- One sheet of a servo rotor's core, which carries the magnets' flux and passes their torque to the shaft.
- The core is 25 mm long and holds two rows of ten magnets. The rows must sit 3° apart to cancel cogging.
- Datum: shaft axis, with the shaft's groove at 0°.
- Shaft: knurl Ø17.04; groove 3 mm wide, its floor at radius 7.6.
- Magnets: inner radius 14.03, span 32° each, 0.85 mm thick at their edges, spaced 36°.
- End rings: holes of 1.8 on a Ø23 circle, every 72°, free for anything that stands out of the core.
- Torque 2.23 Nm at peak; speed to 6000 rpm; stator slots make the flux ripple.
- 1,500,000 a year, fifty to a motor.

At 1.5 million a year this is work for a progressive die. The sheet is 0.5 mm M400-50A, which keeps eddy currents from the flux ripple small. Five half-sheared pegs of 1.2 mm, 0.25 high, press into the next sheet's pits, so the die can deliver finished packs. With every sheet as drawn, though, each pack would lock to the next as well. Before the die is made, it must be given punches that go right through at the five pegs' places in every 25th sheet, leaving holes of 1.2 mm, so that the packs of 25 part.

One shape serves both rows. The magnets' places are turned 1.5° from the key, so a pack put on the other way round shows them at 1.5° the other way. That gives the 3° without a second die. The pegs then face outward at both ends. The pierced sheets lie outermost there, so no peg stands out of the core, and the end rings' holes stay empty.

The ring is 17 by 28 mm. Its bore presses on the knurl with 0.04, and a key 2.94 wide reaches in to radius 7.8, clear of the groove's floor by 0.2.

Ten ribs, 0.7 wide and 0.5 high, place the magnets with about 0.14 mm on each side and stay below their 0.85 mm edges.

CAD program (OpenSCAD, mm):

```openscad
// Rotor lamination.

$fn = 96;

SLOTS = 12;
SHEET = 0.5;
INTERLOCK = [1.2, 0.25];  // half-sheared pegs, each pressed into the pit of the next sheet
INTERLOCK_GRIP = 0.02;
PUNCH_R = 0.25;
POLES = 10;
STAGGER = 360 / lcm(SLOTS, POLES) / 2;
CORE_D = 28;
CORE_BORE = 17;
CORE_RIB = [0.7, 0.5];  // wide, high
CORE_KEY = [2.94, 7.8];  // wide, radius of its end
INTERLOCK_PCD = 23;
eps = 0.01;

function gcd(a, b) = b == 0 ? a : gcd(b, a % b);
function lcm(a, b) = a * b / gcd(a, b);

module circle_of(pcd, count, first = 0) {
    for (k = [0 : count - 1])
        rotate(first + 360 * k / count)
            translate([pcd / 2, 0])
                children();
}

module rotor_interlocks() {
    circle_of(INTERLOCK_PCD, POLES / 2, STAGGER / 2 + 360 / POLES)
        children();
}

module ring(inside, outside) {
    difference() {
        circle(d = outside, $fn = 240);
        circle(d = inside, $fn = 240);
    }
}

module rounded_rectangle(size, r) {
    offset(r = r)
        square([size[0] - 2 * r, size[1] - 2 * r], center = true);
}

// Its key lies half the stagger off a pole, so a pack that is turned over gives the other row.
module rotor_outline() {
    wide = CORE_KEY[0];
    end = CORE_KEY[1];

    ring(CORE_BORE, CORE_D);
    circle_of(CORE_D, POLES, STAGGER / 2 + 180 / POLES)
        rounded_rectangle([2 * CORE_RIB[1], CORE_RIB[0]], PUNCH_R);
    translate([end + wide / 2, 0])
        rounded_rectangle([wide, wide], PUNCH_R);
}

module sheet() {
    d = INTERLOCK[0];
    high = INTERLOCK[1];

    difference() {
        union() {
            linear_extrude(SHEET)
                rotor_outline();
            rotor_interlocks()
                translate([0, 0, SHEET - eps])
                    cylinder(d = d + INTERLOCK_GRIP, h = high + eps);
        }
        rotor_interlocks()
            translate([0, 0, -eps])
                cylinder(d = d, h = high + eps);
    }
}

sheet();
```
